We need the door plate for a small vacuum chamber with corrosive vapour inside. Datum: middle of its sealing face, x right, z up, y to the rear.

- Chamber: opening 192 x 230, corner radius 15; sponge seal 6 wide on a centre line of 203 x 241, corner radius 20.5.
- Glass: 210 x 248 x 10, corner radius 12, sealed by 2.5 mm cord on both faces, clamped from the front by a frame with M4 screws at x 0, ±115 and z 0, ±132 (eight). The frame's back is recessed 4.2 for the glass, and 4 at the right edge from z 40 to 78 for a finger.
- Hinges: two leaves, 40 wide and 4 thick, on the sealing side; M4 at x ±52 and ±74, z -131; tops at z -125, fixed barrels up to z -139.2.
- Latch: a cam 6 thick reaches in to x 120, z ±15, and bears 5 mm in front of the sealing face with up to 870 N.
- Switch magnet 6 x 3 at x 119, z 96, from the front.
- M4 earth screw in the lower edge at x -33.

Vacuum presses with 0.095 MPa. Latch and switch begin at x 126. Gloved fingers pull it open. 60 a year.

This plate is a flat sealing face at the back and a glass seat at the front. I mill it from 12 mm 6061, light enough to swing by hand, and anodise it against the vapour. It measures 250 x 278 mm, 1 mm short of the latch and switch.

The window matches the chamber's 192 x 230, so the face is unbroken under the seal. The glass sits 6.2 mm deep in a 211 x 249 pocket, on cord in a 1.7 mm groove. The eight M4 threads go right through, but lie outside the seal.

At the right edge a pocket 6 deep and 32 high leaves a 5 mm lip for the cam. With 870 N at 4 mm from its root, spread over about 15 mm there, it sees 6 x 3,480 / (15 x 5²) = 56 MPa. Above it a recess 12 deep and 38 high takes a gloved finger, which has 12 + 4 = 16 mm between the chamber and the relieved frame.

The hinge leaves lie in 4 mm pockets that stop just outside the seal. The magnet's hole is blind. The earth screw's thread and a seat 10 mm across around it are masked from the anodising, which would insulate them.

The model, in build123d:

```python
"""Door. Origin: the middle of the sealing face."""

import math
from build123d import *

FRONT = (0, -1, 0)
BACK = (0, 1, 0)
UP = (0, 0, 1)
SIDES = (-1, 1)
CUT = Mode.SUBTRACT
PITCH = {3: 0.5, 4: 0.7, 5: 0.8, 6: 1, 8: 1.25}
CHAMBER_Z = 184
CHAMBER_H = 288
DOOR_W = 250
DOOR_H = 278
DOOR_T = 12
WINDOW_W = 192
WINDOW_H = 230
WINDOW_R = 15
PANE, PANE_R, PANE_SEAT = (210, 248, 10), 12, 6.2
PANE_SEAL = (WINDOW_W + 9, WINDOW_H + 9, WINDOW_R + 4.5)
DOOR_GRIP = (12, 38)
DOOR_GRIP_Z = 59
DOOR_STRAP_X = 33
WINDOW_SCREWS = [(i * 115, k * 132) for i in (-1, 0, 1) for k in (-1, 0, 1) if i or k]
HINGE_X = 63
HINGE_W = 40
HINGE_SCREW_X = 11
HINGE_SCREW_AT = 13
HINGE_LEAF = 4
HINGE_Z = CHAMBER_Z - CHAMBER_H / 2
LATCH_LIP = 5
LATCH_POCKET = (6, 32)
SWITCH_Z = 96
MAGNET_X = 119


def facing(at, way):
    """The place whose z points along way."""
    return Plane(at, z_dir=way).location


def on_y(points, y, about=(0, 0, 0)):
    return [(about[0] + x, y, about[2] + z) for x, z in points]


def bosses(places, way, d, length, mode=Mode.ADD):
    with Locations(*[facing(at, way) for at in places]):
        Cylinder(d / 2, length, align=(Align.CENTER, Align.CENTER, Align.MIN), mode=mode)


def holes(places, way, d, depth):
    bosses(places, way, d, depth, CUT)


def turned(profile, places=((0, 0, 0),), way=UP, mode=Mode.ADD):
    """Revolves a closed profile of (diameter, height) at each place."""
    with BuildPart() as body:
        with BuildSketch(Plane.XZ):
            Polygon(*[(d / 2, z) for d, z in profile], align=None)
        revolve(axis=Axis.Z)
    with Locations(*[facing(at, way) for at in places]):
        add(body.part, mode=mode)


def point_of(d):
    """The length of a 118 degree drill's point."""
    return d / 2 / math.tan(math.radians(59))


def blind_thread(d, depth, pitch=None):
    """The profile of a tapped hole from its mouth to the point of its tap drill."""
    pitch = pitch or PITCH[d]
    core, bottom = d - pitch, depth + 1.5 * pitch + 0.5
    return [(d, 0), (d, depth), (core, depth), (core, bottom), (0, bottom + point_of(core))]


def tapped(places, way, d, depth):
    turned([(0, 0), *blind_thread(d, depth)], places, way, CUT)


def front_plane(y):
    """A sketch plane seen from the front: x to the right, z upward."""
    return Plane.XZ.offset(-y)


def pad(y, depth, width, height, radius, at=(0, 0), mode=Mode.ADD):
    """A rounded rectangle on the plane y, drawn toward the front by depth."""
    with BuildSketch(front_plane(y)) as outline:
        with Locations(at):
            RectangleRounded(width, height, radius)
    extrude(outline.sketch, depth, dir=FRONT, mode=mode)


def groove(y, depth, line, across, at=(0, 0)):
    """A seal's groove about its centre line."""
    width, height, radius = line
    with BuildSketch(front_plane(y)) as band:
        with Locations(at):
            RectangleRounded(width + across, height + across, radius + across / 2)
            RectangleRounded(width - across, height - across, radius - across / 2, mode=CUT)
    extrude(band.sketch, depth, dir=FRONT, mode=CUT)


HINGE_SCREWS_X = [i * HINGE_X + k * HINGE_SCREW_X for i in SIDES for k in SIDES]


def door_grip(y, depth):
    """A finger hooks behind the window frame here."""
    pad(y, depth, 2 * DOOR_GRIP[0], DOOR_GRIP[1], 5, (DOOR_W / 2, DOOR_GRIP_Z), CUT)


hinge = HINGE_Z - CHAMBER_Z
with BuildPart() as part:
    pad(0, DOOR_T, DOOR_W, DOOR_H, 2)
    pad(0, DOOR_T, WINDOW_W, WINDOW_H, WINDOW_R, mode=CUT)
    pad(PANE_SEAT - DOOR_T, PANE_SEAT, PANE[0] + 1, PANE[1] + 1, PANE_R, mode=CUT)
    groove(PANE_SEAT + 1.7 - DOOR_T, 1.7, PANE_SEAL, 3.4)
    pad(-LATCH_LIP, DOOR_T, 2 * LATCH_POCKET[0], LATCH_POCKET[1], 3, (DOOR_W / 2, 0), CUT)  # pocket for the latch's cam
    door_grip(0, DOOR_T)
    for i in SIDES:
        pad(0, HINGE_LEAF, HINGE_W + 7, 20, 3, (i * HINGE_X, hinge + 9.5), CUT)
    holes(on_y(WINDOW_SCREWS, 0), FRONT, 4, DOOR_T)
    holes([(x, -HINGE_LEAF, hinge + HINGE_SCREW_AT) for x in HINGE_SCREWS_X], FRONT, 4, DOOR_T)
    holes([(MAGNET_X, -DOOR_T, SWITCH_Z)], BACK, 6.1, 3.1)
    tapped([(-DOOR_STRAP_X, -DOOR_T / 2, -DOOR_H / 2)], UP, 4, 8)

result = part.part
```
